- Keeps welding current out of a robot arm where it is bolted to a steel welding table.
- Above: the arm's aluminium plate, 260 × 220 mm, corner radius 4.
- Below: the table's bare top, with Ø16 holes.
- Four M12 bolts pass through on 200 × 150 mm, centred on the plate. Their Ø18 heads are sunk into the plate, and bear on the 9 mm left above its underside. An insulating bush, Ø15.7, surrounds each and rises 2.5 mm above the table's top; it must not touch the arm's plate. The bush's flange, Ø32 and 3 mm thick, lies under the table's top and carries the nut and its washer.
- Load: bolt preload, taken as 30 kN each, and 430 N m of tilting at worst. The arm must not rock or settle.
- Surroundings: spatter, metal dust, warm steel.
- One for each station, 600 a year.

A soft plastic would creep under the bolts and let the arm settle. Phenolic laminate insulates, stays stiff and stands up to warm steel. Its mean load is light: 4 × 30 kN over roughly 53 000 mm² is 2.3 MPa. Most of it lies round the bolts, though. Spread at 30° from a Ø18 head through 9 mm of plate, 30 kN lands on a ring of Ø28.4 round the Ø16 hole: about 430 mm², and so 70 MPa. Laminate bears over 200 MPa across its layers, so it holds there too.

The sheet is 3 mm thick, so the bushes, which rise 2.5 mm, stop 0.5 mm short of the arm's plate and never hold it off the sheet. Only their flanges, under the table's top, are clamped. Its holes are Ø16, like the table's, so each bush passes through both and no bare bolt faces steel.

It stands out 3 mm beyond the plate all round, 266 × 226 mm with corners of radius 7. Dust that settles at the edge must then bridge 3 mm across and 3 mm down before it joins the two metals. Laminate is bought at its final thickness, so only the outline and the four holes are routed, and both faces stay as pressed.

CAD program (build123d, mm):

```python
"""Plate sheet."""

from build123d import *

GRID_HOLE = 16
ARM_PLATE_L = 260
ARM_PLATE_W = 220
ARM_PLATE_BOLTS = (200, 150)
PLATE_SHEET = 3

with BuildPart() as part:
    with BuildSketch():
        RectangleRounded(ARM_PLATE_L + 2 * PLATE_SHEET, ARM_PLATE_W + 2 * PLATE_SHEET, 4 + PLATE_SHEET)
        with GridLocations(*ARM_PLATE_BOLTS, 2, 2):
            Circle(GRID_HOLE / 2, mode=Mode.SUBTRACT)
    extrude(amount=PLATE_SHEET)

result = part.part
```
